Insulation is needed between a motor coil and one flank of its steel tooth; the other flank gets the same piece, turned round.

- Tooth: flank 5.25 mm from the centreline, stack 36 mm long. The shoe's face is at 36.8 mm from the axis and its steel ends 8 mm from the centreline. The yoke's face is at 49.4 mm and meets the next tooth at 13.2 mm.
- Moulded coil formers enter from both ends by 5 mm and leave 0.2 mm against the steel on all three faces. On the shoe they reach 9.5 mm from the centreline.
- 200 V class winding on a pulsed supply; class F heat.
- Every bit of space it takes is lost to copper.
- It is held by the formers alone.
- Yearly need: 288,000.

The formers leave 0.2 mm, so the liner is 0.2 mm film: a class F polyester laminate, die cut and creased hot over a form. A moulded wall that thin and 36 mm long would be hard to fill.

It is a plain channel with two folds of 0.2 mm inside radius, as long as the stack, so the flank stays covered between the two formers. Along the shoe it runs to 9.5 mm, which is 1.5 mm past the steel's edge. Along the yoke it runs to 13 mm and stops 0.2 mm short of the joint, so that it cannot be pinched when the ring closes. The formers' legs then trap it on all three faces, so it needs no adhesive.

The part in build123d (millimetres):

```python
"""Slot liner. A channel of class F polyester laminate that covers one flank of a tooth, its shoe and its yoke. z = 0 is the middle of the stack."""

from build123d import *

SHEETS = 72
SHEET_T = 0.5
STACK = SHEETS * SHEET_T
TOOTH_W = 10.5
SHOE_Y = 36.8
YOKE_Y = 49.4
FILM_T = 0.2
FILM_BEND_R = 0.2
FILM_REACH = 13
SHOE_CHEEK_W = 19

side = TOOTH_W / 2
with BuildPart() as liner:
    with BuildSketch() as channel:
        Polygon((side, SHOE_Y), (SHOE_CHEEK_W / 2, SHOE_Y), (SHOE_CHEEK_W / 2, SHOE_Y + FILM_T), (side + FILM_T, SHOE_Y + FILM_T), (side + FILM_T, YOKE_Y - FILM_T),
                (FILM_REACH, YOKE_Y - FILM_T), (FILM_REACH, YOKE_Y), (side, YOKE_Y), align=None)
        outer, inner = channel.vertices().group_by(Axis.X)[:2]
        fillet(outer, FILM_BEND_R + FILM_T)
        fillet(channel.vertices().filter_by(lambda v: abs(v.X - inner[0].X) < 0.01), FILM_BEND_R)
    extrude(amount=STACK / 2, both=True)

result = liner.part
```
